Please design the outrigger that holds a plastic splash guard beside a vehicle's wheel. It leaves a 44.45 mm round side rail at right angles and ends flat against the plate that the guard is screwed to.

From the rail's axis to the near face of that plate is 134.1 mm. Both joints are welded. The rail has a vent hole under the joint.

Somebody will grab or fall against the guard. Count on 800 N, acting 280 mm out from the rail's axis and 170 mm to one side of the arm's own axis, so the arm is bent and twisted at once. Surf, sand and sun. Four go on each vehicle and we build 100 vehicles a year.

Bending and twist together call for a round tube. The weak section is at the rail's surface, 258 mm from the load: 800 N × 0.258 m = 206 N m.

A 38.1 x 5 mm tube has a section modulus of 3,820 mm³, so it bends at 54 MPa. The twist of 136 N m adds 18 MPa of shear. Together they come to about 62 MPa, against about 110 for 6061 beside a weld.

The tube is narrower than the 44.45 mm rail, which leaves the weld a shoulder to sit on. One end is notched to the rail, with blunt tips; the other is square, for a plain fillet weld to the plate.

It is sawn 6061-T6 stock. The rail's own hole vents it, so nothing is drilled.

The part in build123d (millimetres):

```python
"""Guard arm."""

from build123d import *

RAIL_D = 44.45
RAIL_Y = 550
TUBE_D, TUBE_CORNER, COPE_TIP = 38.1, 4.5, 13
TUBE_WALL = 5
PLATE_T = 12.7
INSERT_HEAD = 3.2
GUARD_Y = 700
ARM_L = GUARD_Y - INSERT_HEAD - PLATE_T - RAIL_Y
span = ARM_L
wall = TUBE_WALL
ends = 1
square = False
d = TUBE_D

with BuildPart() as p:
    with BuildSketch(Plane.YZ.offset(COPE_TIP)):
        if square:
            RectangleRounded(TUBE_D, TUBE_D, TUBE_CORNER)
            RectangleRounded(TUBE_D - 2 * wall, TUBE_D - 2 * wall, TUBE_CORNER - wall, mode=Mode.SUBTRACT)
        else:
            Circle(d / 2)
            Circle(d / 2 - wall, mode=Mode.SUBTRACT)
    extrude(amount=span - ends * COPE_TIP)
    with Locations(*[(k * span, 0, 0) for k in range(ends)]):
        Cylinder(RAIL_D / 2, 2 * TUBE_D, mode=Mode.SUBTRACT)

result = p.part
```
